Design the floating middle ring of a shaft coupling, between two spring discs. It passes on 68 N m at peak, without play.

Both discs take M5 x 10 screws, class 10.9, on a 57 mm circle; heads are 8.5 across and 5 high. Disc and washers make a pack 2.3 thick; the washers are 10 across, and those under the drive screws' heads are dropped in through you. Angles are from one common mark:

- Lower disc: to your ring at 30, 150 and 270°; to the drive at 90, 210 and 330°, with heads level with your lower face and pointing up into you.
- Upper disc: to your ring at 60, 180 and 300°; to the shaft at 0, 120 and 240°, heads pointing down into you.

The lower disc goes on your ring first, so its drive screws are tightened from above, through you. The coupling sits inside a 74 mm bore that turns with it, and a 5 mm bundle of wires runs up the middle. Dry air. 150 a year.

Twelve screw places share one circle, 30° apart. Six are M5 threads for the ring's own screws. The other six are 11 mm through holes, which clear the neighbours' heads by 1.25 mm all round, pass the drive screws' washers with 0.5 mm all round, and let the hex key reach the drive screws.

The ring is 71 mm outside and 43 inside. That leaves 1.5 mm of wall on both sides of the 11 mm holes, 1.5 mm to the surrounding bore, and ample room for the wires. It is 10 mm thick: a screw enters by 7.7 mm, so its tip stays 2.3 mm short of the far face and can't touch the other disc.

Friction carries the torque. At 68 N m each of three screws must hold 68 / (3 × 0.0285) = 795 N. Tightened to 7 N m, an M5 clamps with about 7 kN, which at a friction of 0.15 holds 1,050 N.

6061 is light and strong enough for these threads. The ring is turned and parted from tube, faced, drilled, tapped and anodised.

The part in build123d (millimetres):

```python
"""Inner coupling ring."""

import math
from collections import namedtuple
from build123d import *

BURR = 0.2
VENT_D = 2  # cross hole of a vented spacer; this ring has none
Reducer = namedtuple("Reducer", "od flange pcd m body depth out length bore shaft out_d out_pcd out_n in_d in_pcd")
TURN_REDUCER = Reducer(115, 9, 102, 4, 90, 27.5, 21, 55.5, 29, 35, 76, 57, 12, 42, 35.5)  # hollow strain wave unit, size 25
DECK_Z = 130
DRUM_Z = DECK_Z + TURN_REDUCER.out
DRUM_FOOT_T = 22
ANCHOR_FOOT_Z = DRUM_Z + DRUM_FOOT_T
ANCHOR_FOOT_T = 13
Coupling = namedtuple("Coupling", "pcd z")  # z: the face on which it stands
INNER_COUPLING = Coupling(TURN_REDUCER.out_pcd, ANCHOR_FOOT_Z + ANCHOR_FOOT_T)
COUPLING_RING_T = 10
COUPLING_RING_W = 14
HEAD_ROOM = 11
TO_DRIVE, TO_RING_BELOW, TO_RING_ABOVE, TO_SHAFT = 90, 30, 60, 0  # angle of the first of the three screws that hold a disc to each neighbour
DOWN = (Align.CENTER, Align.CENTER, Align.MAX)


def polar(r, angle, x=0):
    return x + r * math.cos(math.radians(angle)), r * math.sin(math.radians(angle))


def circle_of(pcd, count, start=0, x=0):
    return [polar(pcd / 2, start + 360 * k / count, x) for k in range(count)]


def trio(coupling, start):
    return circle_of(coupling.pcd, 3, start)


def facing(angle, *points):
    """Places on an upright face that looks along that angle about z; their y is up."""
    return [Pos(*point) * Rot(0, 0, angle + 90) * Rot(90, 0, 0) for point in points]


def radial(angle, r, z):
    return facing(angle, (*polar(r, angle), z))[0]


def section(*corners):
    """The half section of a turned piece, from corners (diameter, z) or (diameter, z, chamfer)."""
    with BuildSketch(Plane.XZ) as half:
        with BuildLine():
            Polyline(*[(d / 2, z) for d, z, *_ in corners], close=True)
        make_face()
        for d, z, *broken in corners:
            if broken:
                chamfer(half.vertices().sort_by_distance((d / 2, z, 0))[0], broken[0])
    return half.sketch


def drill(d, depth):
    Cylinder(d / 2, depth, align=DOWN, mode=Mode.SUBTRACT)


def spacer(d, bore, height, vented=False):
    with BuildPart() as part:
        revolve(section((bore, 0, BURR), (d, 0, BURR), (d, height, BURR), (bore, height, BURR)))
        if vented:
            with Locations(radial(90, d / 2, height / 2)):
                drill(VENT_D, d / 2)
    return part.part


coupling = INNER_COUPLING

with BuildPart() as ring:
    add(spacer(coupling.pcd + COUPLING_RING_W, coupling.pcd - COUPLING_RING_W, COUPLING_RING_T))
    with Locations(trio(coupling, TO_RING_BELOW) + trio(coupling, TO_RING_ABOVE)):
        Hole(5 / 2)
    with Locations(trio(coupling, TO_DRIVE) + trio(coupling, TO_SHAFT)):
        Hole(HEAD_ROOM / 2)

result = ring.part
```
